Two of these line the joint where a screen's head swivels 90° each way, one at each end of the bore, so 400,000 are used a year. The head's cast aluminium tongue is 16 mm high, has a 10.5 mm bore and is rounded to an 11 mm radius about it. On the screen's side of the bore it is hollowed out from below, so that its lower face there is only a wall round the bore, out to a radius of 7.3 mm. It stands in a fork with an upright steel bolt through it, 7.95 mm in diameter. A spring-loaded ring presses from above with 1 kN toward the fork's lower ear, and the stack of tongue and bushes should be 18 mm high. Each bush must keep metal off metal, both round the bolt and on the tongue's end face, and stay in place while the joint is put together. The screen adds a tipping moment of 8.6 N m. There is no lubrication.

Dry running against steel and aluminium, at hand speed, is work for acetal, and a flanged bush does both jobs in one moulding, gated at the rim.

The flange is 1 mm thick, since two of them have to make up the difference between 16 and 18 mm. It is 22 mm across, as wide as the tongue's round end. The full width doesn't help against the screen's tipping, since on that side the tongue bears on the lower flange only out to 7.3 mm: 1,000 N at that radius resists 7.3 N m, less than the screen's 8.6 N m. So the head can dip, by up to about half a degree, before the bolt stops it in the two barrels.

The barrel is 10.59 mm in diameter for a light press in the 10.5 mm bore, so the bush doesn't fall out before the tongue is in its fork. It reaches only 3 mm into the bore, enough to centre the bolt at each end, and has a 0.3 mm chamfer to start it. An 8.2 mm hole is 0.25 mm wider than the shank, but the press closes it by about 0.1 mm, since the barrel can only give inward. That leaves about 0.15 mm of running play.

The part in CadQuery (millimetres):

```python
"""Swivel bush."""

import cadquery as cq

FRICTION_D = 22
FRICTION_T = 1
BOLT_HOLE = 8.2
TONGUE_BORE = 10.5

bore = BOLT_HOLE
outside = TONGUE_BORE + 0.09
length = 3
flange = FRICTION_D
t = FRICTION_T

result = (
    cq.Workplane("XY")
    .circle(flange / 2)
    .extrude(t)
    .faces("<Z")
    .workplane(origin=(0, 0, 0))
    .circle(outside / 2)
    .extrude(length)
    .faces("<Z")
    .chamfer(0.3)
    .faces(">Z")
    .workplane(origin=(0, 0, t))
    .hole(bore)
)
```
